- Closes the service opening in a robot's pedestal, behind which a motor and a loop of cables hang.
- The opening is 340 mm wide and 480 mm high, with 40 mm corner radii, in a flat steel wall 6 mm thick that can be tapped.
- Measured from the opening's centre, the wall stays flat for 240 mm to each side, and ends 360 mm above.
- A mechanic opens it now and then with a hand tool, and shouldn't need help to hold it.
- The hall is dry. Trucks and feet pass close by, so no sharp edges and little that stands out.
- 120 a year.

A flat sheet screwed over the opening is enough in a dry hall, and hinges would only stand out. It is laser-cut from 3 mm S235, its edges are broken, and it is painted black.

At 420 × 560 mm it overlaps the opening by 40 mm all round, and stays 30 mm inside the flat part of the wall on each side. It weighs 0.42 × 0.56 × 0.003 × 7,850 = 5.5 kg, which one person holds easily. The 20 mm corner radii leave no points to catch on.

Six M6 screws hold it, three down each side, 384 mm apart across and 250 mm apart in height. That puts them 22 mm outside the opening's edge, in solid wall, and 18 mm inside the door's own edge. The wall's 6 mm gives an M6 thread one diameter of length, ample for a cover that carries nothing but itself.

CAD program (CadQuery, mm):

```python
"""Door."""

import cadquery as cq


def grid(xs, ys):
    return [(x, y) for x in xs for y in ys]


CLEARANCE = {3: 3.4, 4: 4.5, 5: 5.5, 6: 6.6, 8: 9, 10: 11, 12: 13.5, 16: 17.5, 20: 24}

DOOR = (420, 560, 20)
DOOR_T = 3
DOOR_SCREWS = grid((-192, 192), (-250, 0, 250))

width, height, r = DOOR

result = (
    cq.Workplane("XY")
    .rect(width, height)
    .extrude(DOOR_T)
    .edges("|Z")
    .fillet(r)
    .faces(">Z")
    .workplane(origin=(0, 0, DOOR_T))
    .pushPoints(DOOR_SCREWS)
    .hole(CLEARANCE[6])
)
```
